A servo in a model car has its lead coming out through a notch in the end wall of an aluminium case. This part seals the notch and protects the wires. Datum: the wall's outside face and the case's bottom seam, on the notch's centre line.
- Notch: 6 mm wide, 5.2 mm high, open at the seam, where a flat cover closes it.
- Wall: 1.2 mm thick up to 4.5 mm above the seam, 1.3 mm above that.
- Lead: three wires side by side, each 1.3 mm over its insulation.
- Inside, the circuit board begins 1.6 mm in from the outside face, but 2.7 mm in at a cut-out 8.4 mm wide, centred on the notch. Its top is 1.9 mm above the seam. The cover's lip leaves a gap 7.6 mm wide.
- Outside, 5 mm is free.
- The lead gets pulled and bent. Spray, grit, grease, -10 to 60 °C.
- 20,000 a year.

Grease inside and bending outside point to a soft, oil-resistant rubber, so I mould it in NBR.

The neck is 6.3 mm wide and 5.65 mm high, larger than the notch both ways, so the closing cover squeezes it tight. A flange on each side of the wall, 0.8 mm thick and lapping 0.7 mm over the notch's edge, keeps it from being pulled through. The inner one ends 2.1 mm in and is 7.4 mm wide, so it stands clear of the board in its cut-out and fits the gap in the lip.

The wires run 3.2 mm above the seam, over the board's top. Their holes are 1.1 mm for 1.3 mm wire, so the rubber grips each one, and 1.5 mm apart, which leaves a web between them.

A tapered nose, 2.4 mm long, spreads the bend where the lead comes out. The mould parts through the three holes, which pins on a side core form.

The part in FreeCAD (millimetres):

```python
"""Cable grommet. Along x, from the outside face of the case and the bottom seam"""

import FreeCAD as App
import Part
from FreeCAD import Vector
import math

CASE_Z0 = 2
CASE_WALL = 1.3
NOTCH_WIDTH, NOTCH_Z = 6, 7.2
WIRE_D, LEAD_Z = 1.3, 5.2
GROMMET_FLANGE, GROMMET_LAP, GROMMET_NOSE = 0.8, 0.7, 2.4
GROMMET_PITCH, GROMMET_HOLE, GROMMET_WIDER, GROMMET_HIGHER = 1.5, 1.1, 0.3, 0.45  # it grips each wire and is squeezed in its notch

high, middle = NOTCH_Z - CASE_Z0, LEAD_Z - CASE_Z0


def flange(x):
    """Flange from x on, with its top corners rounded"""
    width = NOTCH_WIDTH + 2 * GROMMET_LAP
    box = Part.makeBox(GROMMET_FLANGE, width, high + GROMMET_LAP, Vector(x, -width / 2, 0))
    corners = [e for e in box.Edges if e.CenterOfMass.z > high and abs(e.CenterOfMass.y) > width / 4]
    return box.makeFillet(GROMMET_LAP, corners)


def slot(x, half, r):
    """Outline of a slot across x, with end arcs of radius r centred at -half and half"""
    a, b = Vector(x, -half, middle - r), Vector(x, half, middle - r)
    c, d = Vector(x, half, middle + r), Vector(x, -half, middle + r)
    return Part.Wire([
        Part.LineSegment(a, b).toShape(),
        Part.Arc(b, Vector(x, half + r, middle), c).toShape(),
        Part.LineSegment(c, d).toShape(),
        Part.Arc(d, Vector(x, -half - r, middle), a).toShape(),
    ])


width = NOTCH_WIDTH + GROMMET_WIDER
grommet = Part.makeBox(CASE_WALL, width, high + GROMMET_HIGHER, Vector(0, -width / 2, 0))

# the nose narrows by 6 degrees
nose_r = (WIRE_D + 2.4) / 2
nose_half = (3 * WIRE_D + 2.4) / 2 - nose_r
nose = Part.makeLoft([
    slot(-GROMMET_FLANGE, nose_half, nose_r),
    slot(-GROMMET_FLANGE - GROMMET_NOSE, nose_half, nose_r - GROMMET_NOSE * math.tan(math.radians(6))),
], True, True)

grommet = grommet.multiFuse([flange(-GROMMET_FLANGE), flange(CASE_WALL), nose]).removeSplitter()

reach = GROMMET_FLANGE + GROMMET_NOSE
for k in (-1, 0, 1):
    grommet = grommet.cut(Part.makeCylinder(
        GROMMET_HOLE / 2, 2 * reach, Vector(-reach, k * GROMMET_PITCH, middle), Vector(1, 0, 0)))

result = grommet
Part.show(result)
```
